Under a therapy table, a 3 mm steel sheet carries a strap winder between two upright side plates. The table's hinges sit in lugs further out. We need a stiffener that takes the load from each side plate to its lug. Datum: the sheet's underside, at the side plate's outer face. The lug's inner face is 121.5 mm away. At this place the side plate reaches 150 mm down and the lug 40 mm. All three neighbours are steel. Up to 700 N passes vertically from plate to lug. Patients' hands and knees come near, so nothing should hang lower than it must. The frame is used indoors. Two per trainer, 600 a year.

The sheet alone would be far too soft: 700 N × 121.5 mm is 85 N m, and a strip of it 100 mm wide has a section modulus of only 150 mm³, which means over 560 MPa. A plate on edge beneath it solves this with little material.

I laser-cut it from 4 mm S355, 121.5 mm long. It is 60 mm deep at the side plate, where the moment is greatest: 85 N m / 2,400 mm³ = 35 MPa, without counting the sheet. Toward the hinge the moment falls to nothing, so the lower edge rises to a depth of 36 mm. That leaves 4 mm of the lug free below it for the weld to run round.

The top edge is straight and is welded along the sheet. The outline has four straight sides and no holes, and the same blank, turned over, fits the other side.

CAD program (build123d, mm):

```python
"""Frame wing."""

from build123d import *

BUSH_T = 1
YOKE_L = 638
TRUNNION_FLOAT = 2.5
TRUNNION_X = YOKE_L / 2 + TRUNNION_FLOAT + BUSH_T
WING_T, WING_H = 4, (60, 36)  # from each cheek to its trunnion lug
BOX_X = 198
CHEEK_T = 3

length = TRUNNION_X - BOX_X - CHEEK_T
with BuildPart() as wing:
    with BuildSketch():
        Polygon((0, 0), (0, -WING_H[0]), (length, -WING_H[1]), (length, 0), align=None)
    extrude(amount=WING_T / 2, both=True)

result = wing.part
```
